Under the upper plate of the rover's drill head, the spindle housing is in plain view. It needs a cover that sheds dust and looks like creased silver foil. Two a year.

Datum: the plate's underside and the drill's axis, with y to the rear. The plate's middle part is 112 mm wide and runs from y = −58 to y = 40. The housing is a fixed round body, 62 mm in diameter, with a narrower waist from 20 to 91 mm below the plate; that waist should disappear from sight. The cover can go on over the housing before the plate is fitted.

The whole head sinks through an opening in the deck whose front edge is at y = −70. To each side, ball bushes come within 84 mm of the axis; behind, screw heads begin at y = 50. Nothing loads the cover but handling.

The cover has to hide a waist that ends 91 mm down, so I let it hang 98 mm and close it on the full diameter below. A hole of 62.6 mm in its floor fits the housing with 0.3 mm all round, which keeps most dust out and centres the cover without a fastener.

The shell is a rounded box about 110 mm wide and 93 mm deep, close to the plate's own outline. Its facets stand out by up to 4 mm. That still leaves about 9 mm to the deck opening's front edge and 10 mm to the screw heads behind.

Creased facets on a closed shell, two a year, point to printing in nylon powder: no tool, and no supports to remove from inside. PA12 with a 2 mm wall survives handling; metallic paint makes it silver.

It is one closed ring without a seam, because it can slide over the housing before the plate goes on. Tape holds it to the plate.

CAD program (CadQuery, mm):

```python
"""Head skirt. It hangs under the upper plate, whose underside is z = 0; y = 0 lies 40 mm ahead of the drill's axis."""

import math
import cadquery as cq

WRAP_WALL = 2
DRILL_Y = 40
QUILL_D = 62
FOLDS = (0.9, 0.1, 0.6, 0, 1, 0.35, 0.75, 0.05, 0.5, 0.95, 0.2, 0.7, 0, 0.45, 0.85, 0.15, 0.55)
HEAD_SKIRT = [(-98, -50, 50, -12, 75, 5), (-88, -55, 55, -17, 76, 6), (-58, -55, 55, -17, 76, 6), (-26, -55, 55, -17, 76, 6), (12, -55, 55, -17, 76, 6)]


def folded(rings, count, fold, wall=0):
    """A closed body of flat facets through the rings, creased like wrapped film; with wall, the room inside it."""
    points = []
    for j, (z, x0, x1, y0, y1, full) in enumerate(rings):
        a, b = (x1 - x0) / 2, (y1 - y0) / 2
        for k in range(count):
            turn, crease = 2 * math.pi * (k + j % 2 / 2) / count, FOLDS[(k * 5 + j * 3) % len(FOLDS)]
            c, s = math.cos(turn), math.sin(turn)
            r, out = (abs(c) ** full + abs(s) ** full) ** (-1 / full), min(fold, a / 6) * crease
            lift = fold * (FOLDS[(k * 3 + j * 7) % len(FOLDS)] - 0.5) * (0 < j < len(rings) - 1)
            points.append(cq.Vector(x0 + a + (a * r + out) * c, y0 + b + (b * r + out) * s, z + lift))
    facets = [list(range(count))[::-1], list(range(len(points) - count, len(points)))]
    for j in range(len(rings) - 1):
        for k in range(count):
            p, q = j * count + k, j * count + (k + 1) % count
            facets += [[p, q, q + count], [p, q + count, p + count]] if j % 2 else [[p, q, p + count], [q, q + count, p + count]]
    if wall:
        normals = [cq.Vector(0, 0, 0) for _ in points]
        for facet in facets[2:]:
            normal = (points[facet[1]] - points[facet[0]]).cross(points[facet[2]] - points[facet[0]]).normalized()
            for i in facet:
                normals[i] = normals[i] + normal
        ends = {i: way for facet, way in zip(facets, (1, -1)) for i in facet}
        points = [p - cq.Vector(n.x, n.y, 0).normalized() * wall + cq.Vector(0, 0, ends[i] * wall) if i in ends else p - n.normalized() * wall
                  for i, (p, n) in enumerate(zip(points, normals))]
    faces = [cq.Face.makeFromWires(cq.Wire.makePolygon([points[i] for i in facet], close=True)) for facet in facets]
    return cq.Workplane(obj=cq.Solid.makeSolid(cq.Shell.makeShell(faces)))


def wrap(rings, count, fold):
    return folded(rings, count, fold).cut(folded(rings, count, fold, WRAP_WALL))


above = cq.Workplane("XY").box(300, 300, 50, centered=(True, True, False))
quill = cq.Workplane("XY").center(0, DRILL_Y).circle(QUILL_D / 2 + 0.3).extrude(-110)

result = wrap(HEAD_SKIRT, 16, 4).cut(above).cut(quill)
```
